The rod end of a 32 mm air cylinder needs a removable cover that guides and seals the rod. Zero is its inner face, where the piston's buffer lands, a ring of 15 to 26 mm.

Outward, the barrel is 33.3 mm across up to 1.9 mm, then opens at 45 degrees to a 34 mm seat. Air enters from the side through a 2 mm hole centred at 1.3 mm and must reach the piston. A DIN 472 34 x 1.5 ring retains it at 5.7 mm, its lugs reaching in to 26.6 mm. The host's 22 mm locating hole takes the nose, which ends at 11.3 mm.

The rod is 11.97 mm. Use the stock bush, 12 x 14 x 6 mm, and the stock seal with wiper, 12 x 17 x 3.2 mm. Side load: 78 N at the bush. Stops: 2.9 kN outward. Proof: 15 bar. 20,000 a year.

Rod, barrel and locating hole must share one axis, so the cover is turned from 6061-T6 bar. Rim, bush seat and both seal grooves are cut in one chucking, the nose in a second.

The 33.94 mm rim has a 45 degree edge that centres on the barrel's cone, and it is 3.8 mm thick up to the retaining ring. Its O-ring groove leaves 1.2 mm for a 1.5 mm cord. The ring holds 1.5 · π/4 · (34² − 12²) = 1.19 kN at proof, and 2.9 kN at a stop.

The inner hub is only 26 mm across. It gives the buffer a flat landing and leaves an open ring round it for the air. The bush presses in from this side and sees 78 / (12 · 6) = 1.1 MPa. A 1.1 mm web parts it from the seal, which sits in the nose behind a 1 mm lip with its wiper showing. The 22 mm nose keeps 2.5 mm of wall round the seal and clears the ring's lugs.

The model, in CadQuery:

```python
"""Front cover."""

import cadquery as cq

BORE = 32
STROKE = 5
BODY_L = 24.5 + STROKE
FRONT_SEAT_D = 34
RELIEF_PLAY = 0.3               # the front drilling opens in a relief this much wider than the fitted piston seal
COVER_PLAY = 0.06               # on the diameter
PAD_D = 26                      # hub of the front cover: it carries the bush, the bumper lands on it, and air passes round it
CORD_GROOVE_W = 2
CORD_GROOVE_DEPTH = 1.2         # from the seat: a fifth of squeeze
CORD_LAND = 0.8
REAR_SUNK = 2
REAR_COVER_T = 4.5
FRONT_SUNK = 3.1
FLANGE_T = 3.8
BOSS_D = 22                     # pilot of the SDA32 pattern
BOSS_PROUD = 2.5
BOSS_CHAMFER = 0.5
BOSS_ROOT_R = 0.5
WIPER_HOLE = 13.5
WIPER_LIP = 1
ROD_SEAL_D = 17
ROD_SEAL_W = 3.2
WEB_HOLE = 12.4                 # between bush and seal
BUSH_D = 14
BUSH_L = 6
LEAD = 0.3                      # lead-in of rims, seats and spigots
PISTON_T = 7.2
PISTON_SEAL_SQUEEZE = 0.25      # at each sealing edge
RECESS_DEPTH = 1
BUMPER_T = 2                    # 90 Shore A; gives 0.2 at full thrust, and 0.7 at most as it stops the payload (0.28 J)
BUMPER_PROUD = BUMPER_T - RECESS_DEPTH
PISTON_Z = REAR_SUNK + REAR_COVER_T + BUMPER_PROUD
CLIP_Z = BODY_L - FRONT_SUNK
FRONT_SHOULDER_Z = CLIP_Z - FLANGE_T
FRONT_COVER_Z = PISTON_Z + PISTON_T + BUMPER_PROUD + STROKE
PAD_H = FRONT_SHOULDER_Z - FRONT_COVER_Z
FRONT_COVER_L = BODY_L + BOSS_PROUD - FRONT_COVER_Z
FRONT_CORD_Z = PAD_H + CORD_LAND
ROD_SEAL_Z = FRONT_COVER_L - WIPER_LIP - ROD_SEAL_W
FRONT_RIM_D = FRONT_SEAT_D - COVER_PLAY
FITTED_SEAL_D = BORE + 4 * PISTON_SEAL_SQUEEZE   # the piston seal, stretched into its groove
RELIEF_D = FITTED_SEAL_D + RELIEF_PLAY
SEAT_CONE = (FRONT_SEAT_D - RELIEF_D) / 2   # 45 degrees: it centres the front cover, and leaves no step in the piston seal's way
RIM_CONE = SEAT_CONE - COVER_PLAY / 2


flange_top = PAD_H + FLANGE_T
flange = (
    cq.Workplane("XY", origin=(0, 0, PAD_H))
    .circle(FRONT_RIM_D / 2)
    .extrude(FLANGE_T)
    .faces("<Z").edges().chamfer(RIM_CONE)
    .faces(">Z").edges().chamfer(LEAD)
)
pad = cq.Workplane("XY").circle(PAD_D / 2).extrude(PAD_H).faces("<Z").edges().chamfer(LEAD)
boss = cq.Workplane("XY").circle(BOSS_D / 2).extrude(FRONT_COVER_L).faces(">Z").edges().chamfer(BOSS_CHAMFER)
boss_root = cq.selectors.BoxSelector(
    (-BOSS_D / 2 - 1, -BOSS_D / 2 - 1, flange_top - 0.1),
    (BOSS_D / 2 + 1, BOSS_D / 2 + 1, flange_top + 0.1),
    boundingbox=True,
)
cord_groove = (
    cq.Workplane("XY", origin=(0, 0, FRONT_CORD_Z))
    .circle(FRONT_SEAT_D / 2)
    .circle(FRONT_SEAT_D / 2 - CORD_GROOVE_DEPTH)
    .extrude(CORD_GROOVE_W)
)
cover = flange.union(pad).union(boss).edges(boss_root).fillet(BOSS_ROOT_R).cut(cord_groove)

# Rod passage: bush seat, web, seal groove and the wiper's opening
seal_groove = cq.Workplane("XY", origin=(0, 0, ROD_SEAL_Z)).circle(ROD_SEAL_D / 2).extrude(ROD_SEAL_W)
cover = (
    cover
    .faces(">Z").workplane(origin=(0, 0, 0)).hole(WEB_HOLE)
    .faces("<Z").workplane(origin=(0, 0, 0)).hole(BUSH_D, BUSH_L)
    .faces("<Z").edges(cq.selectors.RadiusNthSelector(0)).chamfer(LEAD)
    .cut(seal_groove)
    .faces(">Z").workplane(origin=(0, 0, 0)).hole(WIPER_HOLE, WIPER_LIP)
)

result = cover
```
